Please design the carrying handle of a pipe welding head. The head weighs 11.6 kg and may be snatched up by one handle, so allow 230 N at the middle of the grip.

Both feet stand on a flat face, 88 mm apart, over clearance holes for M4 screws that come from the other side. Gloved fingers need 45 mm under the grip; keep the whole handle below 70 mm.

On every second handle the grip also carries a wire drive of about 1.5 kg. Its two-part clamp has an 8 mm round seat, 18 mm long, centred 21 mm to one side of the handle's middle or the other. It needs straight bar over its full length. Rain, spatter and knocks are normal. 200 a year.

A round bar suits both the hand and the clamp's seat, so this is one 8 mm S355 rod, bent twice and painted. At 230 N in mid span, even taken as freely supported, the stress is 230 × 88 / 4 / 50.3 = 100 MPa, well under yield.

The clamp reaches 21 + 9 = 30 mm from the middle. With feet at 44 mm, that leaves 14 mm for the bend, and 14 mm is the radius used. The bar's axis stands 52 mm high, so 48 mm stay free for fingers.

The ends are tapped M4, 12 mm deep, straight into the rod. That leaves 2 mm of wall and needs no welded feet. Tapping follows bending, so both threads can be set square to the same face.

The part in build123d (millimetres):

```python
"""Handle."""

from build123d import *

DOWN = Vector(0, 0, -1)
HIGH = (Align.CENTER, Align.CENTER, Align.MAX)
PITCH = {3: 0.5, 4: 0.7, 5: 0.8, 6: 1, 8: 1.25, 10: 1.5, 12: 1.5}
HANDLE_D, HANDLE_SPAN, HANDLE_H, HANDLE_R, HANDLE_DEEP = 8, 88, 52, 14, 12


def frame(origin, z_dir, x_dir=None):
    return Plane(origin=origin, z_dir=z_dir, x_dir=x_dir).location


def drill(points, out, d, depth):
    """Holes into the face that looks toward out."""
    with Locations(*[frame(p, out) for p in points]):
        Cylinder(d / 2, depth, align=HIGH, mode=Mode.SUBTRACT)


def tap(points, out, size, depth):
    """Blind threads, drilled three pitches deeper. A thread that goes through is drawn by drill."""
    drill(points, out, size, depth)
    drill(points, out, size - PITCH[size], depth + 3 * PITCH[size])


half = HANDLE_SPAN / 2
with BuildPart() as handle:
    with BuildLine(Plane.XZ) as path:
        FilletPolyline((-half, 0), (-half, HANDLE_H), (half, HANDLE_H), (half, 0), radius=HANDLE_R)
    with BuildSketch():
        with Locations((-half, 0)):
            Circle(HANDLE_D / 2)
    sweep(path=path.wire())
    tap([(s * half, 0, 0) for s in (-1, 1)], DOWN, 4, HANDLE_DEEP)

result = handle.part
```
